The user of a tap-off box must see its breaker, and open a lid by finger to work it: 25 N at most, no tools, and the lid must stay shut against its seal. Datum: the cover's face, at the middle of the breaker opening.

The breaker's handle sweeps up to 27 mm above the face, within an opening of 72 x 46. Round it a collar, 77.4 x 51, rises to 10. The seal is a foam frame, 93 x 55 inside and 99 x 61 outside, lying on a seat 6 high and 104 x 66. It is 3 thick, should be squeezed to 2, and then pushes back with 27 N.

On the left, two lugs 30.5 apart hold a 2.5 mm pin at X −59.5, height 6.5. On the right, a fixed barb 8 wide reaches out to X 55.5, its underside about 3 above the face. The lid may sag 1 mm there. Indoor use, IP54; 10,000 a year.

To be seen through and to flex at its catch, the lid is smoked PC, injection moulded in a polished tool. The hood is 96 x 58 with 2 mm walls and 2° of draft, and its top is 50 mm above the face, well clear of the handle. A flange, 104 x 66, puts its underside at 8 mm, which leaves the foam its 2 mm.

The knuckle is 30 mm long with a parallel 2.65 mm bore, so it bears on the pin at both ends.

Half the foam's push, about 14 N, falls on the catch. This is a see-saw: a post 1.5 mm thick and 20 wide rises from the flange and carries a stiff 2.5 mm arm over a bridge. Pressing the arm's top toward the hood swings its foot outward off the barb. Two ribs on the hood stop the lever before the post is overbent. The eye in the arm is 13 mm wide, so 1 mm of sag does no harm. The finger force, estimated at 16 to 20 N, needs a test.

CAD program (build123d, mm):

```python
"""Window."""

from build123d import *

WIDTH, HEIGHT, CORNER = 170, 190, 8.5
DRAFT = 1
FINE_DRAFT = 0.5
GASKET_T, SQUEEZE = 3, 1
SEAT_W, SEAT_H, SEAT_R, SEAT_TOP = 104, 66, 8, 6
FLANGE_LIP, FLANGE_UNDER, FLANGE_TOP = SEAT_TOP + 0.5, SEAT_TOP + GASKET_T - SQUEEZE, 10.5
HOOD_W, HOOD_H, HOOD_R, HOOD_TOP, HOOD_WALL, HOOD_DRAFT = 96, 58, 5, 50, 2, 2
HINGE_X = -59.5
KNUCKLE_D = 6
KNUCKLE_L = 30
KNUCKLE_BORE = 2.65
CATCH_W, CATCH_T, CATCH_GAP, CATCH_FOOT, CATCH_BRIDGE, CATCH_TOP = 20, 1.5, 2.6, 0.8, 24, 37  # see-saw catch on a springy post
ARM_W, ARM_T, BUFFER_X, BUFFER_Y, BUFFER_TOP = 30, 2.5, 51.3, 13.4, 35  # its stiff arm, and two ribs that stop its lever
CATCH_EYE_W = 13
BARB_UNDER = 3
CATCH_X, CATCH_ROOT = SEAT_W / 2 + CATCH_GAP, SEAT_W / 2 + 1
CUT = Mode.SUBTRACT


def block(w, h, r, z0, z1, at=((0, 0),), draft=DRAFT, edge=0):
    """Rounded blocks, w x h at z0, that narrow by their draft toward z1, where the edge may be rounded."""
    with BuildPart() as part:
        with BuildSketch():
            Circle(r) if w == 2 * r else RectangleRounded(w, h, r) if r else Rectangle(w, h)
        extrude(amount=abs(z1 - z0), taper=draft)
        if edge:
            fillet(part.edges().group_by(Axis.Z)[-1], edge)
    return [Pos(x, y, z0) * Rot(0 if z1 > z0 else 180, 0, 0) * part.part for x, y in at]


def post(d, z0, z1, at=((0, 0),), draft=FINE_DRAFT, edge=0):
    return block(d, d, d / 2, z0, z1, at, draft, edge)


def outline(inset, w=WIDTH, h=HEIGHT, r=CORNER):
    return w - 2 * inset, h - 2 * inset, r - inset


def seat_outline(inset):
    return outline(inset, SEAT_W, SEAT_H, SEAT_R)


def hood_outline(inset):
    return outline(inset, HOOD_W, HOOD_H, HOOD_R)


def hinge_bores(bore):
    return [Pos(HINGE_X, 0, FLANGE_LIP) * Rot(turn, 0, 0) * bore for turn in (90, -90)]


def knuckle_bores(reach=KNUCKLE_L):
    """The running bore: parallel, so that the knuckle bears at both ends."""
    return hinge_bores(*post(KNUCKLE_BORE, reach, 0, draft=0))


def catch_eye(reach=5):
    """The opening in the catch's arm that takes the barb."""
    return block(reach, CATCH_EYE_W, 0, BARB_UNDER, SEAT_TOP + 1, [(CATCH_X - 1 + reach / 2, 0)], draft=0)


def catch_widths(top):
    """The drafted bounds of the catch's post and of its wider arm."""
    return block(20, CATCH_W, 0, 0, top, [(CATCH_X, 0)])[0] + block(20, ARM_W, 0, 0, top, [(CATCH_ROOT + 10, 0)])


with BuildPart() as catch:  # pressing the lever toward the hood swings the arm off the barb
    with BuildSketch(Plane.XZ) as side:
        x0, x1, x2, x3 = SEAT_W / 2 - CATCH_T, SEAT_W / 2, CATCH_X, CATCH_X + ARM_T
        lean, roof = 0.25, CATCH_BRIDGE + 2
        Polygon((x0, FLANGE_LIP), (x1, FLANGE_LIP), (x1 + lean, CATCH_BRIDGE), (x2 - lean, CATCH_BRIDGE), (x2, CATCH_FOOT + 0.8), (x2 + 0.5, CATCH_FOOT), (x3, CATCH_FOOT),
                (x3 - 2 * lean, CATCH_TOP), (x2 - lean, CATCH_TOP), (x2 - 2 * lean, roof), (x0 + lean, roof),
                (x0, FLANGE_TOP + 1), (x0 - 0.6, FLANGE_TOP), (x0, FLANGE_UNDER), align=None)
        fillet(side.vertices().filter_by_position(Axis.Y, CATCH_BRIDGE, CATCH_TOP), 0.6)
    extrude(amount=CATCH_W, both=True)
    add(catch_widths(CATCH_TOP + 1), mode=Mode.INTERSECT)
    add(catch_eye(), mode=CUT)
with BuildPart() as window:
    add(block(*seat_outline(0), FLANGE_LIP, FLANGE_TOP, edge=1.2))
    add(block(*hood_outline(0), FLANGE_UNDER, HOOD_TOP, draft=HOOD_DRAFT, edge=2.5))
    flange = window.faces().filter_by(Plane.XY).sort_by(Axis.Z)[1]
    fillet(flange.inner_wires()[0].edges(), 1)
    leaf = -SEAT_W / 2 + 1 - HINGE_X
    add(block(leaf, KNUCKLE_L, 0, FLANGE_LIP, FLANGE_LIP + 2.5, [(HINGE_X + leaf / 2, 0)], draft=0))
    add(block(6, HOOD_WALL, 0, FLANGE_UNDER, BUFFER_TOP, [(BUFFER_X - 3, y) for y in (-BUFFER_Y, BUFFER_Y)], FINE_DRAFT))
    add(block(*seat_outline(CATCH_T), FLANGE_LIP, FLANGE_UNDER), mode=CUT)
    add(block(*hood_outline(HOOD_WALL), FLANGE_UNDER, HOOD_TOP - HOOD_WALL, draft=HOOD_DRAFT, edge=0.8), mode=CUT)
    add(catch.part)
    with Locations((HINGE_X, 0, FLANGE_LIP)):
        Cylinder(KNUCKLE_D / 2, KNUCKLE_L, rotation=(90, 0, 0))
    add(knuckle_bores(), mode=CUT)

result = window.part
```
